Design the head of an adjustable wrench, with its fixed jaw. Datum: the pivot axis; x runs forward along the jaws, y toward the fixed jaw.

- Link: a 7 mm slot takes the head on a 5.9 mm pivot. Its floor, at x = -6, stops the head below y = -30.5.
- Ratchet: the head swings back 24° on the link. A sprung plunger in the link pushes up under the head's tail at x = -9.3, y = -7. The tail's heel, at x = -16.3, y = -7.65, lands on the link at the end of the swing. To lock the ratchet for a backward pull, a block in the link stands under the heel.
- Worm: 15 mm diameter, 16.5 long, axis at x = 1.8, top at y = -7, yielding 7 mm downward. It must go in from the side. Its axle is 5.02 mm at the lower end and 3.9 mm at the upper.
- Moving jaw's bar, sliding along y: 8 mm thick, round back centred on x = 11.5, front at 14. Its 6 mm neck leads forward to a throat at x = 19.
- Nuts: 10 to 45 mm across flats; the fixed jaw's flat is at y = 3.

Jaw force: 6.9 kN on a 19 mm nut, 6 kN near the tips on 45. Damp, greasy work; 50,000 a year.

A jaw, a window and a thin web in one flat piece make a good drop forging, parted at mid-thickness. I choose 42CrMo4, hardened and chrome plated.

The jaw reaches x = 44.8. The guide's slot runs into its root, to x = 24.5, and leaves about 8 mm of thickness there, 14 mm deep. With 6 kN at the tip, 20 mm away, this section sees roughly 460 MPa, which hardened steel carries. It thins toward the tip for access.

The bar needs a guide that cannot spread, so it runs in a keyhole: an 8.2 mm round with a 6.2 mm slot for the neck. It is open at both ends for a broach.

The worm's window is 23.5 mm high, which is the worm plus its 7 mm of travel, and open to the rear so that the worm can be laid in. Its lower arm takes the axle in a 5 mm hole and ends at x = -6 to meet the link. Around the pivot the head is milled to a 6.8 mm web.

The weak spot is the edge of the axle's upper hole, where I expect local yielding on a hard backward pull; it needs a proof test.

CAD program (FreeCAD, mm):

```python
"""Head."""

import math

import FreeCAD as App
import Part
from FreeCAD import Vector

DRAFT, EDGE_R, CREASE_R = 5, 0.8, 5
CUTTER_R = 2.3  # milled inside corners
HEAD_T, JAW_TIP_T, JAW_TIP = 15, 9.5, 44.5
FIXED_FACE, THROAT = 3, 19  # the jaw flats take hexagons to ISO 272, up to 41 across flats, and pipe nuts to 45
JAW_TAPER = (-20, HEAD_T), (THROAT + 2, HEAD_T, CREASE_R), (JAW_TIP + 1, JAW_TIP_T)
WEB_T = 6.8
SLOT_FLOOR = -6  # the lower arm bears here on the link when the wrench drives
EAR_R, EAR_GAP = 6, 0.4
RIVET_D = 6
WINDOW_TOP, WINDOW_FRONT = -7, 9
WORM_X, WORM_L, FREE_TRAVEL = 1.8, 16.5, 7  # passes the corners of a hexagon 45 across flats
WORM_END = WINDOW_TOP - WORM_L
WINDOW_END = WORM_END - FREE_TRAVEL
GUIDE_X, GUIDE_D, GUIDE_FRONT, GUIDE_SLOT, GUIDE_SLOT_END = 11.5, 8.2, 14.1, 6.2, 24.5
AXLE_D = 5
AXLE_TIP_D = 4
AXLE_END = -4.2
HEEL = (-16.3, -7.65)
HEAD_BLANK = [(-17.5, -10, 1.5), (-17.5, -6.9, 1.5), (-2, 5.2, 20), (7.8, 20, 12), (29, 17.3, 45), (JAW_TIP + 0.3, 4.4, 1.5), (JAW_TIP + 0.3, 1, 2.5),
              (20.6, 1, 5.5), (20.6, -42.4, 2), (-7.4, -36, 2), (-7.4, -29, 2), (6.5, -29, 3), (6.5, -9, 3)]
HEAD_PROFILE = [(HEEL[0], -2), HEEL, (-13.5, WINDOW_TOP), (WINDOW_FRONT, WINDOW_TOP, CUTTER_R), (WINDOW_FRONT, WINDOW_END, CUTTER_R),
                (SLOT_FLOOR, WINDOW_END, 0.5), (SLOT_FLOOR, -35.2, 0.5), (-1, -35.4), (THROAT, -40.5, 0.5), (THROAT, -2, 3), (22.3, FIXED_FACE, 3),
                (47, FIXED_FACE), (47, 25), (-10, 25)]
WEB_FIELD = [(-25, 15), (-25, -45), (0.7, -45), (0.7, -38), (1.5, -34.5), (WINDOW_FRONT, -30.6, 4), (WINDOW_FRONT, -5.8, CUTTER_R), (4, -5.8), (4, 0),
             (-1, 0), (-1, 6), (-2.5, 9), (-2.5, 15)]


def outline(corners, z=0, inset=0):
    """A closed wire through corners (x, y), or (x, y, radius) where it is rounded.

    An inset needs clockwise corners, all of them rounded.
    """
    points = [Vector(c[0], c[1], z) for c in corners]
    bends = []
    for i, (point, corner) in enumerate(zip(points, corners)):
        radius = corner[2] if len(corner) > 2 else 0
        back = (points[i - 1] - point).normalize()
        ahead = (points[(i + 1) % len(points)] - point).normalize()
        half = back.getAngle(ahead) / 2
        inward = (back + ahead).normalize()
        if inset:
            shift = inset if back.cross(ahead).z > 0 else -inset
            point = point + inward * (shift / math.sin(half))
            radius -= shift
        start = point + back * (radius / math.tan(half))
        middle = point + inward * (radius / math.sin(half) - radius)
        end = point + ahead * (radius / math.tan(half))
        bends.append((radius, start, middle, end))
    edges = []
    for i, (radius, start, middle, end) in enumerate(bends):
        if radius:
            edges.append(Part.Arc(start, middle, end).toShape())
        edges.append(Part.LineSegment(end, bends[(i + 1) % len(bends)][1]).toShape())
    return Part.Wire(edges)


def prism(corners, z, height):
    """A straight solid on an outline, from z upwards."""
    return Part.Face(outline(corners, z)).extrude(Vector(0, 0, height))


def top_facing(face):
    u0, u1, v0, v1 = face.ParameterRange
    return face.normalAt((u0 + u1) / 2, (v0 + v1) / 2).z > 0.9


def forged(corners, *stations):
    """A drop forging, parted at z = 0, with draft and round edges. Stations are (x, thickness), or (x, thickness, radius) at a crease."""
    face = [(x, t / 2, *radius) for x, t, *radius in stations]
    above = prism([*face, (face[-1][0], 10), (face[0][0], 10)], -60, 120)
    above = above.rotated(Vector(0, 0, 0), Vector(1, 0, 0), 90)
    height = max(c[1] for c in face) + 1
    top = outline(corners, height, height * math.tan(math.radians(DRAFT)))
    half = Part.makeLoft([outline(corners), top], True, True).cut(above)
    flats = [e for f in half.Faces if top_facing(f) for e in f.Edges]
    rim = [e for e in flats if sum(e.isSame(other) for other in flats) == 1]
    half = half.makeFillet(EDGE_R, rim)
    return half.fuse(half.mirror(Vector(0, 0, 0), Vector(0, 0, 1))).removeSplitter()


def bore(start, d, depth):
    """The room of a flat-bottomed hole, along -y."""
    return Part.makeCylinder(d / 2, depth, Vector(*start), Vector(0, -1, 0))


def web_field():
    """Where the head is thinned to a web, for the link's cheeks."""
    ear = Part.makeCylinder(EAR_R + EAR_GAP, HEAD_T, Vector(0, 0, WEB_T / 2))
    return prism(WEB_FIELD, WEB_T / 2, HEAD_T).fuse(ear).removeSplitter()


head = forged(HEAD_BLANK, *JAW_TAPER).common(prism(HEAD_PROFILE, -HEAD_T, 2 * HEAD_T))
field = web_field()
head = head.cut(field).cut(field.mirror(Vector(0, 0, 0), Vector(0, 0, 1)))

# Keyhole guide for the rack bar
guide = Part.makeCylinder(GUIDE_D / 2, 100, Vector(GUIDE_X, -50, 0), Vector(0, 1, 0))
guide = guide.fuse(Part.makeBox(GUIDE_FRONT - GUIDE_X, 100, GUIDE_D, Vector(GUIDE_X, -50, -GUIDE_D / 2)))
guide = guide.fuse(Part.makeBox(GUIDE_SLOT_END - GUIDE_X, 100, GUIDE_SLOT, Vector(GUIDE_X, -50, -GUIDE_SLOT / 2)))
guide = guide.removeSplitter()

result = (
    head.cut(guide)
    .cut(Part.makeCylinder(RIVET_D / 2, 2 * HEAD_T, Vector(0, 0, -HEAD_T)))
    .cut(bore((WORM_X, WORM_END, 0), AXLE_D, 20))
    .cut(bore((WORM_X, AXLE_END + 0.3, 0), AXLE_TIP_D, 5))
    .removeSplitter()
)
Part.show(result)
```
